Eight pipette tips, 9 mm apart and gripping with up to 9 N each, must be pushed off their fittings by one part that slides 6.5 mm down when a ring above it is pressed with at most 30 N. Heights count from the fittings' ends: the tips' level rims are 4.8 mm across, the fittings 3.4 mm, widening to 6 mm at 11.8 mm; the head's mouth is 80.8 × 14.8 mm inside, a rib closes it at 19.2 mm except for two ways 6.6 mm wide, 8 mm either side of centre, and the parts behind them reach 4.3 mm in front of the row, or 4.85 mm at 78 mm, where the head has a backing rib behind each way. The ring's flat underside is at 104 mm, beyond a 15.6 mm neck bore, and a 5.6 mm return spring stands at 75.5 mm, 6.5 mm in front of the row; the head is autoclaved at 121 °C, and 5,000 are needed a year.

All eight tips at once would need 72 N. The stripping face therefore rises in 0.4 mm steps, from 7.8 mm at the outer pair to 9.0 mm at the middle pair, so the tips start to come off in pairs at about 2 × 9 = 18 N plus the springs.

The 4 mm holes clear the fittings by 0.3 mm all round and still catch 0.4 mm of each tip's rim. Above the 1.7 mm plate the bar is open behind, which gives the cylinders room.

Two rails, 6 mm wide and 2.2 mm thick, run up the ways in the rib, 0.7 mm in front of the parts behind them and 0.15 mm in front of the backing ribs. A bridge at 86 mm joins them over the return spring, and a 4.6 mm prong goes on through the neck to the ring.

Two tips pull 6.1 mm behind the middle of the rails and bend them: 18 × 6.1 = 110 N·mm. Two sections of 6 × 2.2² / 6 = 4.8 mm³ take this at about 11 MPa. Moulded PP with 30% glass carries that and keeps its shape in the autoclave.

The part in build123d (millimetres):

```python
"""Ejector bar."""

import math
from build123d import *

DRAFT = 0.6
PITCH, CHANNELS = 9, 8  # ANSI/SLAS 96-well plate
ROW = [PITCH * (i - (CHANNELS - 1) / 2) for i in range(CHANNELS)]
HEAD_W = 90.6
HEAD_T = 21.2
HEAD_WALL = 1.6
NOSE_W, NOSE_T = 84, 18
MOUTH_Z = 9
CREASE_Z = 17
CYLINDER_RIB = 19.2
BAR_RIM, BAR_FACE, BAR_STEP, BAR_PLATE, BAR_POCKET, BAR_HOLE = 7.6, 7.8, 0.4, 1.7, 37.5, 4
BAR_FRONT, BAR_BACK, BAR_TOP, RAIL_X, BRIDGE_Z = -7.2, -5, CYLINDER_RIB - 0.3, (5, 11), 86
SLEEVE_Z = 104
NECK_Z = 90
BAR_SPRING_Y = -6.5


def drafted(outline, places, root, tip, taper=DRAFT):
    """A flat outline (x, z) drawn along Y from root to tip with draft, at each (x, z)."""
    way = math.copysign(1, tip - root)
    with BuildPart(mode=Mode.PRIVATE) as one:
        extrude(outline, amount=abs(tip - root), taper=taper)
    with BuildPart() as body:
        with Locations(*[Plane((x, root, z), (-way, 0, 0), (0, way, 0)) for x, z in places]):
            add(one.part)
    return body.part


def post(size, places, root, tip, taper=DRAFT):
    """Ribs (width, thickness) or round bosses (diameter) along Y."""
    with BuildSketch() as outline:
        Rectangle(*size) if isinstance(size, tuple) else Circle(size / 2)
    return drafted(outline.sketch, places, root, tip, taper)


def head_section(z, inset):
    """Half of the head's crowned cross-section; it tapers from the crease to the mouth."""
    back = max(CREASE_Z - z, 0) / (CREASE_Z - MOUTH_Z)
    edge, face = HEAD_W / 2 + 1 - 2.5 * back - 0.8 * inset, (HEAD_T - (HEAD_T - NOSE_T) * back) / 2 - inset
    with BuildSketch(Plane.XY.offset(z)) as section:
        with BuildLine():
            crown = ThreePointArc((-35, face - 0.3), (0, face), (35, face - 0.3))
            flank = TangentArc(crown @ 1, (edge, 2.8 - 0.6 * inset), tangent=crown % 1)
            side = Line(flank @ 1, (edge, -1))
            mirror([flank, side], Plane.YZ)
            Line((-edge, -1), (edge, -1))
        make_face()
    return section.sketch


def bar_steps(z):
    """The outline across the row of a face that steps up in pairs toward the middle."""
    half = [(x, z + BAR_STEP * k) for k in range(CHANNELS // 2) for x in ((4 - k) * PITCH if k else BAR_POCKET, (3 - k) * PITCH)][:-1]
    return half + [(-x, z) for x, z in half[::-1]]


def bar_recess():
    """The hollow inside the bar's rim, whose steps strip the tips two at a time."""
    with BuildPart() as room:
        with BuildSketch(Plane.XZ):
            Polygon(*bar_steps(BAR_FACE), (-BAR_POCKET, -10), (BAR_POCKET, -10), align=None)
        extrude(amount=-BAR_BACK, both=True)
    return room.part


top, (inner, outer) = BAR_TOP, RAIL_X
with BuildPart() as part:
    with BuildSketch(Plane.XY.offset(BAR_RIM)):
        add(head_section(MOUTH_Z, HEAD_WALL + 0.2).moved(Pos(0, 0, -MOUTH_Z)))
        mirror(about=Plane.XZ)
        Rectangle(NOSE_W - 2 * HEAD_WALL - 0.6, NOSE_T, mode=Mode.INTERSECT)
    extrude(amount=top - BAR_RIM)
    fillet(part.edges().group_by(Axis.Z)[0], 0.9)
    add(bar_recess(), mode=Mode.SUBTRACT)
    with BuildSketch(Plane.XZ.offset(-BAR_BACK)):  # pocket for the cylinders
        Polygon(*bar_steps(BAR_FACE + BAR_PLATE), (-BAR_POCKET, 20), (BAR_POCKET, 20), align=None)
    extrude(amount=NOSE_T, dir=(0, 1, 0), taper=-DRAFT, mode=Mode.SUBTRACT)
    with Locations(*[(x, 0, top) for x in ROW]):
        Hole(BAR_HOLE / 2)
    with BuildSketch(Plane.XZ.offset(-BAR_BACK)):  # rails, bridge and prong
        half = [(outer, top - 2), (outer, BRIDGE_Z), (4, NECK_Z - 0.3), (2.3, NECK_Z - 0.3), (2.3, SLEEVE_Z)]
        Polygon(*half, *[(-x, z) for x, z in half[::-1]], align=None)
        half = [(inner, top - 2), (inner, BRIDGE_Z - 2), (inner - 1.8, BRIDGE_Z)]
        Polygon(*half, *[(-x, z) for x, z in half[::-1]], align=None, mode=Mode.SUBTRACT)
    extrude(amount=BAR_BACK - BAR_FRONT)
    add(post((3, 4.2), [(0, BRIDGE_Z - 1.1)], BAR_BACK, 2 * BAR_SPRING_Y - BAR_BACK))  # peg in the bar spring

result = part.part
```
